Users of a vacuum oven connect their own reference gauge at the rear. The oven needs a KF25 connection at the end of its port tube.

- Join vacuum-tight to a stainless tube, 28 mm outside and 24 mm inside.
- Mate to ISO 2861, KF25, with a centring ring 26 mm outside that enters 2.05 mm, and an O-ring of 5 mm section on a 33 mm mean diameter.
- A standard swing clamp closes the joint. It covers 6 mm behind the sealing face and leaves a 32 mm hole for the neck.
- Insulation and back panel are pushed over the finished port through 44 mm holes.
- Below 1 mbar inside. The whole 46 litre chamber may gain no more than 0.1 mbar in 30 minutes.
- Make 400 a year.

The standard and the tube settle most of this flange; the length of its neck is the open choice. It is turned from 304, which welds to the stainless tube, and turning gives the O-ring a smooth face with its marks running round, not across the seal.

The rim is 40 mm in diameter and 3 mm thick at its edge. Its back slopes at 15 degrees, so the clamp's jaws wedge the two flanges together as they close. At 40 mm it also passes the 44 mm holes in insulation and panel.

The recess, 26.2 mm wide and 2.5 mm deep, centres the 26 mm ring with 0.1 mm of play all round. The ring doesn't reach the bottom, so it can't keep the flanges from squeezing the O-ring.

The neck has the tube's own 28 and 24 mm diameters, so two equal 2 mm walls meet at the weld. The flange is 16 mm long, which puts the weld 10 mm clear of the clamp and away from the sealing face.

CAD program (CadQuery, mm):

```python
"""Access flange."""

from math import radians, tan
import cadquery as cq

KF_D = 40
KF_RIM = 3
KF_RECESS = 26.2
KF_DEEP = 2.5
KF_TUBE = 28
KF_BORE = 24
KF_LONG = 16
KF_BACK = KF_RIM + tan(radians(15)) * (KF_D - KF_TUBE) / 2
bore = KF_BORE
long = KF_LONG

flange = (
    cq.Workplane("XZ")
    .polyline([
        (bore / 2, KF_DEEP), (KF_RECESS / 2, KF_DEEP), (KF_RECESS / 2, 0), (KF_D / 2, 0), (KF_D / 2, KF_RIM),
        (KF_TUBE / 2, KF_BACK), (KF_TUBE / 2, long), (bore / 2, long),
    ])
    .close()
    .revolve(360, (0, 0, 0), (0, 1, 0))
)

result = flange
```
